One of two pistons on a common rod that releases a spindle's tool clamp. Datum: the cylinder's end wall behind the piston; distances run forward.

- Bore: 100 mm, H8, open at 27 mm.
- Rod seat: 20 mm, carrying an O-ring at 9 mm. Circlips hold the piston between 4.5 and 13.5 mm; pliers must reach them.
- Seal: bought twin-lip ring, 100 x 88 x 3.6.
- Air: 6 bar, through a 4.2 mm port in the bore's wall at 2.5 mm.
- Stroke: 12 mm forward. The piston rests 1 mm or more off the wall.
- At full stroke, screw heads at 42 mm radius stand 28 mm from the datum.
- It moves at every tool change. 400 a year.

At 6 bar the piston pushes about 4.5 kN and passes it to the rod through the forward circlip. Aluminium keeps the moving mass low, and at this size it is simply turned from bar and anodised, with the rod's fit masked.

The disc is 99.8 mm across and 10 mm thick, with a 4 mm groove for the seal and 3 mm of metal on each side of it. A 48 mm hub makes the middle 16 mm thick. Because the hub stands 3 mm proud, the rim stays 4 mm off the end wall and air from the port gets behind it at once. At full stroke the rim is still 2 mm from the screw heads.

Recesses of 36 mm, 3.5 mm deep, take the circlips and leave room for pliers. The 9 mm of bore between them has a 20 degree lead-in at each end for the rod's O-ring.

The model, in CadQuery:

```python
"""Front piston, alike both ways round.

z = 0 is the hub's face toward the end wall, 1 mm off that wall at rest; z runs forward.
"""

from math import radians, tan
import cadquery as cq

LEAD_ANGLE = 20
LEAD_TAPER = 2 * tan(radians(LEAD_ANGLE))  # of a seal's lead-in, on the diameter, ISO 3601-2
FRONT_PISTON_D = 100
PISTON_HUB = 16
PISTON_SEAL = 6
PISTON_SEATS = (20, 24)
HUB_RECESS = 3.5
HUB_LEAD = 1.5

d = FRONT_PISTON_D
seat = PISTON_SEATS[0]

# (diameter, z) corners of the lower half, from the bore out to the seal groove
lower = [
    (seat, HUB_RECESS + HUB_LEAD),
    (seat + HUB_LEAD * LEAD_TAPER, HUB_RECESS),
    (36, HUB_RECESS),
    (36, 0),
    (48, 0),  # the hub's end faces; the other piston meets the stops
    (48, 3),
    (d - 0.2, 3),
    (d - 0.2, PISTON_HUB / 2 - 2),
    (d - 2 * PISTON_SEAL, PISTON_HUB / 2 - 2),
]
upper = [(diameter, PISTON_HUB - z) for diameter, z in reversed(lower)]

result = (
    cq.Workplane("XZ")
    .polyline([(diameter / 2, z) for diameter, z in lower + upper])
    .close()
    .revolve(360, (0, 0), (0, 1))
)
```
